A robot that climbs windows is held on by vacuum, and this seal is the outer border of it. It slides over wet glass all the time.

- Shape of the seat: an oval, two half circles about centres 25 mm apart, joined by straights. Radii below are from those centres.
- The seat is flat, 6 mm above the glass, and ends at radius 47. A clamp plate covers radii 36 to 45 and leaves a gap of 1.25 mm. The clamp's bosses reach out to radius 41.8.
- The vacuum is up to 16 kPa, and the pull must be at least 150 N.
- The gap to the glass varies: the seat may come 1.2 mm nearer or go 0.6 mm further off, and the seal must hold.
- Drag from the seal's own springing should stay near 2 N.
- Stay within radius 54.
- 100,000 a year; detergent and grit.

The lip must follow a moving gap without pressing hard, which calls for soft silicone, pressed in a mould. A flange 1.5 mm thick, from radius 42 to 46.9, is squeezed 0.25 mm under the clamp.

From there a cupped lip leans outward to radius 52.5. Outside air then pushes it onto the glass, so the seal tightens with the vacuum. The lip is 2 mm thick at its root, 1 mm halfway and 0.5 mm at the edge. Free, it reaches 0.8 mm beyond the glass, so 0.2 mm of contact remains when the seat is 0.6 mm too far off.

With the contact line 1.5 mm inside the edge, the area is 0.0107 m², and 16 kPa gives 172 N. Bare silicone would drag badly, so the lip gets a sprayed PTFE coat. At a friction of 0.12, 2 N of drag allows 17 N of springing. Reckoned as a strip 1 mm thick, 5 mm long and 370 mm round, in silicone of 2 MPa, the lip gives about 3 N when bent 2 mm, with the seat at its nearest: 0.4 N of drag. Outside air adds to this: 16 kPa on the lip between radii 47 and 51 is about 23 N, or 2.8 N of drag, which the drive must overcome as well. Wear of that coat is to be tested.

The part in FreeCAD (millimetres):

```python
"""Outer suction ring. Z is the height above the glass; the oval's middle lies at x = -16, y = 0, and its straights run along y."""

import FreeCAD as App
import Part
from FreeCAD import Vector

RING_X, RING_STRAIGHT = -16, 25
OUTER_R = 52.5
CARRIER_Z = 6
FLANGE_T = 1.5
RING_EDGE = [(0, -0.4), (-0.3, -0.8)]  # free, the lip reaches 0.8 below the glass surface; its edge stays on the glass from 0.6 further off to 1.2 nearer
RING_SECTION = [(-10.5, CARRIER_Z), (-5.6, CARRIER_Z), (-4.6, 3.3), (-3, 1.8), *RING_EDGE, (-3.7, 1.1), (-6.2, 2.6), (-7.1, 4.3), (-7.5, CARRIER_Z - FLANGE_T), (-10.5, CARRIER_Z - FLANGE_T)]


def section(points):
    return Part.Face(Part.makePolygon(points + points[:1]))


lip_r = OUTER_R

parts = []
for side in (1, -1):
    origin = Vector(RING_X, side * RING_STRAIGHT / 2, 0)
    lip = section([origin + Vector(side * (lip_r + r), 0, z) for r, z in RING_SECTION])
    parts.append(lip.revolve(origin, Vector(0, 0, 1), 180))
    parts.append(lip.extrude(Vector(0, -side * RING_STRAIGHT, 0)))

ring = parts[0].multiFuse(parts[1:]).removeSplitter()

result = ring
Part.show(result)
```
